Two small servos steer a laser beam by one mirror each, and one bracket must hold them square to each other; 960 are needed a year. The datum is the second mirror's centre, with the first mirror 45 mm to its left at the same height. The first servo's shaft comes down from above, the second's comes forward from behind, and each servo's mounting face lies 52 mm from its mirror's centre. A servo has a 25 mm pilot and two M4 screws, 15.5 mm out both ways on one diagonal. The bracket stands 28 mm below the datum in a 2 mm deep groove, cut to suit, and is held from below by M5 screws 47 mm behind, at 60 mm left and 42 mm right. The beam enters from the front. Each servo weighs 0.47 kg and jerks with 0.4 N·m.

Two faces at right angles, each 52 mm from the mirrors, describe an angle section. One of 80 × 80 × 10 mm in 6061 fits: standing 28 mm below the datum, its top face comes 52 mm above it. As extruded, the legs may be most of a degree out of square and some tenths off in thickness, too much for the servos and for a close groove, and stock of just this size has nothing to spare for a skim. So I saw 124 mm off the larger angle of 4 × 4 × ½ inch (101.6 × 101.6 × 12.7 mm), take 2.7 mm off both outer faces and cut the legs back to 80 mm. The outer faces and the foot are milled square in one clamping, then the holes are machined. The foot is milled to 10 mm thick, and the groove is cut to that. At 960 a year the angle still saves most of the milling that a solid block would need.

The upright leg stands behind the mirrors and takes the second servo; the upper leg reaches forward over the first mirror. The front stays open for the beam. Both servos sit on the outside, with their shafts through 25 mm bored pilots that set their position, while the M4 holes have clearance.

The 10 mm leg is stiff: taken as a cantilever with the bore off its width, the upper leg with its servo would ring at about 1.1 kHz. But the upright leg bends too, over about 75 mm, and the servo's mass stands some 36 mm above the upper leg's middle. Together they bring the whole bracket's lowest mode, a nod fore and aft, down to about 0.2 kHz. The servos' control must be tuned so that it does not excite this. The foot is the upright leg's free edge, with two M5 threads 12 mm deep. The groove keeps it square while they are tightened.

The model, in FreeCAD:

```python
"""Servo bracket."""

import FreeCAD as App
import Part
from FreeCAD import Vector

SEAT_Z = 12
BEAM_Z = 40
MIRROR_GAP = 45
ANGLE_LEG, ANGLE_T, ANGLE_X, ANGLE_SCREWS = 80, 10, (-72, 52), (-60, 42)
SERVO_REACH = SEAT_Z + ANGLE_LEG - BEAM_Z  # from a mirror's centre to its servo's face
SERVO_PILOT = 25
SERVO_HOLES = [(-15.5, -15.5), (15.5, 15.5)]
PITCH = {3: 0.5, 4: 0.7, 5: 0.8, 6: 1, 8: 1.25, 10: 1.5, 12: 1.75, 16: 2, 20: 2.5}
CLEAR = {3: 3.4, 4: 4.5, 5: 5.5, 6: 6.6, 8: 9, 10: 11, 12: 13.5, 16: 17.5, 20: 22}
FORE = Vector(0, 1, 0)
UP = Vector(0, 0, 1)


def holes(spots, way, d, depth):
    """Cylinders to cut, from spots along way."""
    return [Part.makeCylinder(d / 2, depth, spot, way) for spot in spots]


def tapped(spots, way, d, depth):
    """Blind threads, drilled three pitches deeper."""
    return holes(spots, way, d, depth) + holes(spots, way, d - PITCH[d], depth + 3 * PITCH[d])


def block(xs, ys, zs):
    return Part.makeBox(xs[1] - xs[0], ys[1] - ys[0], zs[1] - zs[0], Vector(xs[0], ys[0], zs[0]))


ANGLE_FEET = [Vector(x, ANGLE_T / 2 - SERVO_REACH, SEAT_Z) for x in ANGLE_SCREWS]
ANGLE_THREAD = 12


def make_servo_bracket():
    """An 80 x 80 x 10 angle that holds both servos at right angles. The origin lies 40 below the second mirror's centre; y runs forward, z up."""
    wall, roof = -SERVO_REACH, SEAT_Z + ANGLE_LEG
    bracket = block(ANGLE_X, (wall, wall + ANGLE_T), (SEAT_Z, roof))
    bracket = bracket.fuse(block(ANGLE_X, (wall, wall + ANGLE_LEG), (roof - ANGLE_T, roof))).removeSplitter()

    # Servo on the roof
    inside = Vector(-MIRROR_GAP, 0, roof - ANGLE_T)
    cuts = holes([inside], UP, SERVO_PILOT, ANGLE_T)
    cuts += holes([inside + Vector(x, -y, 0) for x, y in SERVO_HOLES], UP, CLEAR[4], ANGLE_T)

    # Servo on the wall
    face = Vector(0, wall, BEAM_Z)
    cuts += holes([face], FORE, SERVO_PILOT, ANGLE_T)
    cuts += holes([face + Vector(-x, 0, y) for x, y in SERVO_HOLES], FORE, CLEAR[4], ANGLE_T)

    cuts += tapped(ANGLE_FEET, UP, 5, ANGLE_THREAD)
    for tool in cuts:
        bracket = bracket.cut(tool)
    return bracket


result = make_servo_bracket()
Part.show(result)
```
